Engines roll over a deck and drip oil and coolant on the electronics below. Those need a roof. The datum is the deck plate's top, at the deck's middle: x to the right, y to the rear, z up.

- To cover: a circuit board from (-103, 2) to (7, 82) and a motor drive from (25, -4) to (95, 104). Cables lie over them up to z = 68.
- Above: 60 mm rollers along x, at y = 0 and 127, their undersides at z = 75.
- In front: a turning drum, whose rear comes to y = -25.5.
- Cables leave to the rear at up to z = 59, and to both sides.
- M5 threads in the plate at (-58, 91), (104, 40) and (104, 88); screw heads must clear the rollers.
- 40 a year.

Between the cables and the rollers there are 7 mm, so the roof is a thin sheet on spacers. Aluminium 5052, 2 mm thick, folds without cracking and needs no paint against coolant. With its underside at z = 70 it clears the cables by 2 mm and the rollers by 3 mm. Its sides are open for the cables.

It is laser-cut and folded twice. It spans 260 mm across and 164 mm inside along the deck, so it overhangs both units on all sides. The front skirt hangs 55 mm down, against what the drum may fling off, and stays 9.5 mm from it. The rear skirt is only 10 mm deep and ends at z = 60, so the cables pass below it.

Three 5.5 mm holes lie over the threads, where the heads stand between the two rollers.

The model, in OpenSCAD:

```openscad
// Drip hood. Over the deck board and the roller drive; its underside lies on z = 0.

$fn = 96;
eps = 0.01;

CLEAR_M5 = 5.5;  // ISO 273 medium
SKIN = 2;
BEND = 2;  // inside radius
HOOD_X = 130;
HOOD_YS = [-14, 150];
HOOD_SKIRTS = [55, 10];
HOOD_FEET = [[-58, 91], [104, 40], [104, 88]];

front = HOOD_YS[0];
rear = HOOD_YS[1];
long = HOOD_SKIRTS[0];
short = HOOD_SKIRTS[1];

// Block whose top corners are centred on the bends; it runs on below the skirts.
module bend_core() {
    translate([front + BEND, -2 * long])
        square([rear - front - 2 * BEND, 2 * long - BEND]);
}

// Section of a sheet bent at right angles.
module folded() {
    difference() {
        offset(r = BEND + SKIN) bend_core();
        offset(r = BEND) bend_core();

        // lower edge of the front skirt
        translate([front - SKIN - eps, -3 * long])
            square([rear - front + 2 * (SKIN + eps), 2 * long]);
        // lower edge of the rear skirt
        translate([(front + rear) / 2, -3 * long])
            square([(rear - front) / 2 + SKIN + eps, 3 * long - short]);
    }
}

module holes(d, points, depth) {
    for (p = points)
        translate([p[0], p[1], -eps])
            cylinder(d = d, h = depth + 2 * eps);
}

difference() {
    rotate([90, 0, 90])
        linear_extrude(height = 2 * HOOD_X, center = true)
            folded();
    holes(CLEAR_M5, HOOD_FEET, SKIN);
}
```
